- What it does: covers the electrics cabinet of a training console and keeps spilled drinks out.
- Datum: the middle of the front panel's top edge. The roof falls 11° to the rear; u runs back along it.
- Front panel: 2 mm sheet behind u = 0. Its top edge is level to x ±96, then drops 19 mm to x ±322.
- Rear panel: upright, its outer face at u = 293 on the ridge. The mains inlet shows through it at x 249 to 299, about 180 mm below the eave.
- Side walls: outer faces at x ±320, with M4 nuts at u 50 and 240, 36 mm below the ridge line, square to the slope. Each wall has an opening of 220 x 115 mm, behind an end cover whose top edge stands 1 mm off the roof's flange.
- An upright column, 94 mm square, slides through, centred at u = 104.
- Two trim pieces on top, held from below by 2.9 mm screws at (±72, 30), (±72, 125) and (±60, 200).
- Earth stud, 4 mm, at (70, 175).
- Wiped with disinfectant. 30 made yearly.

A spill has to leave without meeting a seam, so the top is one sheet with no joint. Two shallow bends follow the front panel's line, and two more turn the sides down as 26 mm flanges over the side walls. Aluminium 5052 takes these bends and doesn't rust at a scratch. It is 2 mm thick.

The 11° fall carries liquid to the back, except near the sides: the outer slopes also fall outward, so from up to 128 mm inside the edge it runs over the flange and down to the 1 mm gap behind the end cover, which is sealed. The sheet runs on to u = 298, so it drips about 4 mm outside the rear panel at the ridge, and 1 mm outside it at the sides. At the front it starts at u = 2.5, just behind the front panel's sheet.

The column's opening is 102 mm wide and 104 mm long on the slope, which leaves 4 mm all round the moving column. The trim pieces narrow that gap to 2 mm. The side screws go through the flanges, so none pierces the top.

Three ways in remain, and rubber and sealant close them. What runs down the column or off the front trim piece would fall through the 2 mm gap onto the electrics. So the trim pieces' designer is asked for a rubber lip that reaches 5 mm inward, onto the column's faces and bevelled corners, with a tongue for each of the four 1 mm grooves down its left and right faces. It lies 12 mm above the roof, level with the top of the rear piece, so that what it stops runs off over that piece. Neutral-cure silicone sealant goes under both pieces and into the joint between them.

A drink on the front edge would get into the 0.5 mm slit behind the front panel. A bead of the same sealant is laid along the back of that panel's top edge before the roof is set down, because the front trim piece then hides the middle of the slit. What runs over the sides would get behind the end covers, and could enter through the openings in the side walls, so a bead also fills the gap along the top of each end cover. These beads are cut, and renewed, whenever the roof comes off.

What drips off the back at the right would fall on the mains plug. So the rear panel's designer is asked for a hood over the inlet, 80 mm wide and 70 mm deep, so that it reaches out past the plug. It slopes outward, and stands 20 mm above the inlet, so that a finger still reaches the switch. It is welded on along its whole width, since a flange of the side wall lies flat behind the sheet there and leaves no room for screws.

The part in build123d (millimetres):

```python
"""Roof panel. Its eave reaches over the rear panel, so that spills run off outside.

The brief's datum is the origin of ROOF, at (0, -102, 578); the program's own origin lies on the floor, under the middle of the column."""

import math
from build123d import *

ADD = Mode.ADD
CUT = Mode.SUBTRACT
SIDES = (-1, 1)  # left, right
XY = Plane.XY
YZ = Plane.YZ
RIGHT = (1, 0, 0)
CLEAR = {2.2: 2.5, 2.5: 2.9, 2.9: 3.2, 3: 3.4, 4: 4.5, 5: 5.5, 6: 6.6, 8: 9, 12: 13}  # clearance holes
STUD_D = 4


def sin(degrees):
    return math.sin(math.radians(degrees))


def cos(degrees):
    return math.cos(math.radians(degrees))


def tan(degrees):
    return math.tan(math.radians(degrees))


def grid(us, vs):
    return [(u, v) for u in us for v in vs]


CAB_HALF = 322
CAB_LEAN = 11
PANEL_T = 2
FLANGE = 26
RIDGE_HALF = 96
GABLE_DROP = 19
ROOF_DEPTH = 290
EAVE = 8
ROOF = Plane((0, -102, 578), RIGHT, (0, sin(CAB_LEAN), cos(CAB_LEAN)))  # y runs back along the ridge
GABLE = Plane(ROOF.origin, RIGHT, -ROOF.y_dir)  # the front panel's face
FRONT_SCREWS, ROOF_SCREWS, SCREW_INSET = (-75, -180, -285), (50, 240), 17
BADGE_SCREWS, COLLAR_SCREWS = grid((-72, 72), (30, 125)), grid((-60, 60), (200,))
COLUMN = 94
ROOF_EARTH = (70, 175)


def outline(points, plane=XY):
    """A polygon; a third number rounds that corner."""
    corners, edges = [], []
    for before, here, after in zip([points[-1], *points], points, [*points[1:], points[0]]):
        p, radius = Vector(*here[:2]), here[2] if len(here) > 2 else 0
        a, b = (Vector(*before[:2]) - p).normalized(), (Vector(*after[:2]) - p).normalized()
        half = a.get_angle(b) / 2
        reach = radius / tan(half)
        corners.append((p + a * reach, p + (a + b).normalized() * (radius / sin(half) - radius), p + b * reach) if radius else (p, None, p))
    for (start, middle, end), following in zip(corners, [*corners[1:], corners[0]]):
        if middle is not None:
            edges.append(Edge.make_three_point_arc(start, middle, end))
        if (end - following[0]).length > 1e-6:
            edges.append(Edge.make_line(end, following[0]))
    return plane.from_local_coords(Face(Wire(edges)))


def oblong(u0, u1, v0, v1, radius=0):
    return [(u0, v0, radius), (u1, v0, radius), (u1, v1, radius), (u0, v1, radius)]


def shifted(points, gap, closed=True):
    """The line that runs a gap (or one gap for each stretch) to the left of the points; the corner radii follow."""
    count, moved = len(points), []
    gaps = gap if isinstance(gap, (list, tuple)) else [gap] * count
    ways = [(Vector(*b[:2]) - Vector(*a[:2])).normalized() for a, b in zip(points, [*points[1:], points[0]])]
    for k, point in enumerate(points):
        i, j = (k - 1, k) if closed else (max(k - 1, 0), min(k, count - 2))
        a, b = ways[i], ways[j]
        turn = a.X * b.Y - a.Y * b.X
        move = (b * gaps[i] - a * gaps[j]) / turn if i != j else Vector(-a.Y, a.X) * gaps[i]
        radius = point[2] - math.copysign(1, turn) * min(gaps[i], gaps[j]) if len(point) > 2 and point[2] else 0
        moved.append((point[0] + move.X, point[1] + move.Y, max(radius, 0)))
    return moved


def folded(points, thickness, radius=None):
    """The section of a bent sheet that lies to the left of the points, with one inside radius."""
    radius, line = radius or thickness, [points[0]]
    for a, b, c in zip(points, points[1:], points[2:]):
        turns_left = (b[0] - a[0]) * (c[1] - b[1]) > (b[1] - a[1]) * (c[0] - b[0])
        line.append((*b, radius + thickness * turns_left))
    line.append(points[-1])
    return line + shifted(line, thickness, closed=False)[::-1]


def prism(points, plane, start, end, mode=ADD):
    """An outline extruded between two levels of its plane."""
    extrude(outline(points, plane.offset(start)), end - start, dir=plane.z_dir, mode=mode)


def bosses(places, plane, diameter, start, end, mode=ADD):
    """Round bosses between two levels of a plane."""
    with BuildSketch(plane.offset(start)) as circles:
        with Locations(*places):
            Circle(diameter / 2)
    extrude(circles.sketch, end - start, dir=plane.z_dir, mode=mode)


def holes(places, plane, diameter, start, end):
    bosses(places, plane, diameter, start, end, CUT)


def on_roof(back, up):
    """y and z of a point that lies so far back from the ridge's front end, and so far above the ridge."""
    return tuple(ROOF.from_local_coords((0, back, up)))[1:]


def gable(drop):
    """The roof's line seen from the front, lowered by so much."""
    return [(CAB_HALF, -GABLE_DROP - drop), (RIDGE_HALF, -drop), (-RIDGE_HALF, -drop), (-CAB_HALF, -GABLE_DROP - drop)]


SIDE_SCREWS = [*(on_roof(SCREW_INSET, v) for v in FRONT_SCREWS), *(on_roof(u, -GABLE_DROP - SCREW_INSET) for u in ROOF_SCREWS)]
ROOF_HOLE = [(s * (COLUMN / 2 + 4) - ROOF.origin.Y) / cos(CAB_LEAN) for s in SIDES]

low = -GABLE_DROP - FLANGE
with BuildPart() as roof:
    prism(folded([(CAB_HALF, low), *gable(0), (-CAB_HALF, low)], PANEL_T), GABLE, -ROOF_DEPTH - EAVE, -PANEL_T - 0.5)  # sealant fills the slit behind the front panel
    prism(oblong(-COLUMN / 2 - 4, COLUMN / 2 + 4, *ROOF_HOLE, 3), ROOF, -5, 5, CUT)
    holes([*BADGE_SCREWS, *COLLAR_SCREWS], ROOF, CLEAR[2.9], -5, 5)
    holes(SIDE_SCREWS[3:], YZ, CLEAR[4], -CAB_HALF, CAB_HALF)
    holes([ROOF_EARTH], ROOF, STUD_D, -PANEL_T, 0)  # under the rear trim piece

result = roof.part
```
